A floor robot's sliding front bumper needs a lowest edge that touches obstacles first and limits the bumper's movement. 60,000 a year are needed. Datum: floor and robot centre, x rearward, mm.
- Bumper above: underside at z 17.5, outer radius 149.8 about x = -3. It has four pilot holes for 2.2 mm screws at radius 145.4 about that point, 27° and 66° to each side of the front. In the middle of the front, its moulding gate leaves a stub on the underside, which needs room 8 wide and 0.4 deep, from radius 147 to 149.6.
- Chassis: a ledge from z 17.9 to 19.9 has two slots around (-41, ±133). Each runs from x -43.5 to -34.5 and widens from 3.4 to 6.4 toward the rear.
- Movement: 4 rearward, 1.5 to each side.
- Chassis nose: radius 134 below the ledge, but 141.5 within y ±50.
- Ends at x = -29.5.
- A full-speed hit puts up to 140 N on the stops.
- Clear the floor by at least 10.

First contact calls for an edge beyond the bumper's face, so the lip reaches radius 152.2, 2.4 mm proud. A 2 mm flange lies against the bumper, and a skirt turns down from it to 11.8 mm above the floor. The skirt also hides the screw heads.

Two posts, 5 x 3 mm, rise from the flange through the chassis slots and stop the bumper both ways. If one post takes all 140 N at about 1.4 mm above its root, it bends at 140 x 1.4/12.5 = 16 MPa, which ABS carries well.

The flange's inner edge lies at radius 136. Within 52.5 mm of the middle it is cut back to 143.4, which leaves 0.9 mm to the wider nose when the bumper is pushed straight back.

Injection moulding makes flange, skirt and posts in one piece without side cores. Because the lip goes on last from below, its posts also lock the bumper to the robot.

CAD program (build123d, mm):

```python
"""Bumper lip."""

from math import copysign, cos, radians, sin
from build123d import *

WALL = 2.0
DRAFT = 0.7
SMALL_CLEAR = 2.4
SIDES = (-1, 1)  # left, right
RADIUS = 150
NOSE_R = 134
LEDGE_R = 141.5
LEDGE_TOP = 19.9
CHIN_HALF = 50
BUMPER_X = -3
BUMPER_END = -29.5
BUMPER_OUT = 149.8
BUMPER_IN = 147.4
BUMPER_FOOT = 17.5
LIP_R, LIP_FOOT = 152.2, 11.8
LUG_R = 145.4
LUG_BEARINGS = (27, 66)
STOP_POST, STOP_SIZE, BUMPER_SWAY = (-41, 133), (5, 3), 1.5


def polar(r, bearing, centre=0):
    return centre - r * cos(radians(bearing)), r * sin(radians(bearing))


def both(*points):
    """The points on the left side, then on the right."""
    return [(x, s * y) for s in SIDES for x, y in points]


def facing(bearing, r=0):
    """x points outward on that bearing."""
    return Rot(0, 0, 180 - bearing) * Pos(r, 0)


LIP_SCREWS = both(*[polar(LUG_R, b, BUMPER_X) for b in LUG_BEARINGS])


def oblong(x0, x1, y0, y1=None, r=0):
    """A rectangle between those edges; with one y, to both sides of the middle."""
    y0, y1 = (-y0, y0) if y1 is None else (y0, y1)
    with BuildSketch() as sketch:
        with Locations(((x0 + x1) / 2, (y0 + y1) / 2)):
            RectangleRounded(abs(x1 - x0), abs(y1 - y0), r) if r else Rectangle(abs(x1 - x0), abs(y1 - y0))
    return sketch.sketch


def centred(length, width, r=0):
    return oblong(-length / 2, length / 2, width / 2, r=r)


def disc(d, x=0, y=0):
    with BuildSketch() as sketch:
        with Locations((x, y)):
            Circle(d / 2)
    return sketch.sketch


def outline(*points, plane=Plane.XY):
    """A closed outline; a point of four numbers is an arc through the first two to the last two, and a third number rounds that corner."""
    plain = [p[:2] if len(p) == 3 else p for p in points]
    pairs = zip(plain, [*plain[1:], plain[0]])
    face = Face(Wire([Edge.make_three_point_arc(a[-2:], b[:2], b[2:]) if len(b) == 4 else Edge.make_line(a[-2:], b) for a, b in pairs]))
    for *corner, r in (p for p in points if len(p) == 3):
        face = face.fillet_2d(r, face.vertices().sort_by_distance(corner)[:1])
    return Sketch([plane * (face if face.normal_at().Z > 0 else -face)])


def turned(*points, arc=360):
    """The outline (r, z) turned about z; a part of a turn is centred on +x."""
    return Solid.revolve(outline(*points, plane=Plane.XZ).face(), arc, Axis.Z).rotate(Axis.Z, -arc / 2 if arc < 360 else -90)


def prism(sketch, z0, z1, draft=DRAFT):
    """The sketch drawn from z0 to z1, up or down, narrowing by the draft as it goes."""
    solids = []
    for face in sketch.faces():
        solid = Solid.extrude(face.moved(Pos(0, 0, z0)), (0, 0, z1 - z0))
        walls = [f for f in solid.faces() if f.bounding_box().size.Z > abs(z1 - z0) / 2]
        solids.append(solid.draft(walls, Plane((0, 0, z0), z_dir=(0, 0, z1 - z0)), draft) if draft else solid)
    return solids[0] if len(solids) == 1 else Part(solids)


def level_edges(shape, z):
    return [edge for edge in shape.edges() if all(abs((edge @ t).Z - z) < 0.001 for t in (0, 0.3, 0.6))]


def roots(shape, z, way):
    """The edges at which walls leave the floor at z, that way along z."""
    return [edge for edge in level_edges(shape, z) if shape.is_inside(edge @ 0.5 + Vector(0, 0, 0.04 * way), 0.02)]


def rooted(wall, z, r):
    """The wall with a fillet round its foot, which stands at z."""
    way = copysign(1, wall.center().Z - z)
    floor = prism(centred(4 * RADIUS, 4 * RADIUS), z, z - way, 0)
    whole = wall.fuse(floor).solid()
    return whole.fillet(r, roots(whole, z, way)).cut(floor).solid()


def rounded(room, z, r):
    """The room with the edges of its floor, which lies at z, rounded."""
    return room.fillet(r, level_edges(room, z))


def pad(sketch, z0, z1, draft=DRAFT, root=0):
    """With a root, the wider end runs into its floor on that radius."""
    add([rooted(solid, z1 if draft < 0 else z0, root) if root else solid for solid in prism(sketch, z0, z1, draft).solids()])


def pocket(sketch, z0, z1, draft=DRAFT, root=0):
    add([rounded(solid, z0 if draft < 0 else z1, root) if root else solid for solid in prism(sketch, z0, z1, draft).solids()], mode=Mode.SUBTRACT)


def hole(d, z0, z1):
    pocket(disc(d), z0, z1, 0)


under = BUMPER_FOOT - WALL
with BuildPart() as lip:
    with Locations(Pos(BUMPER_X, 0) * facing(0)):
        add(turned((NOSE_R + 2, under), (NOSE_R + 2, BUMPER_FOOT), (LIP_R - 1, BUMPER_FOOT), (LIP_R, BUMPER_FOOT - 0.9), (LIP_R - 0.1, LIP_FOOT), (LIP_R - WALL, LIP_FOOT), (LIP_R - WALL - 0.1, under), arc=170))
    add(prism(oblong(BUMPER_END, 0, 200), BUMPER_FOOT, 0, -DRAFT), mode=Mode.SUBTRACT)
    pocket(disc(2 * (LEDGE_R + 1.9), BUMPER_X) & oblong(-200, 0, CHIN_HALF + BUMPER_SWAY + 1), under, BUMPER_FOOT, 0)  # room for the chassis' chin
    pocket(oblong(BUMPER_X - BUMPER_OUT + 0.2, BUMPER_X - BUMPER_IN + 0.4, 4, r=0.5), BUMPER_FOOT, BUMPER_FOOT - 0.4, 0)  # room for the bumper's gate stub
    with Locations(*both(STOP_POST)):
        pad(centred(*STOP_SIZE), BUMPER_FOOT, LEDGE_TOP + 0.5, 0)
    with Locations(*LIP_SCREWS):
        hole(SMALL_CLEAR, under, BUMPER_FOOT)

result = lip.part
```
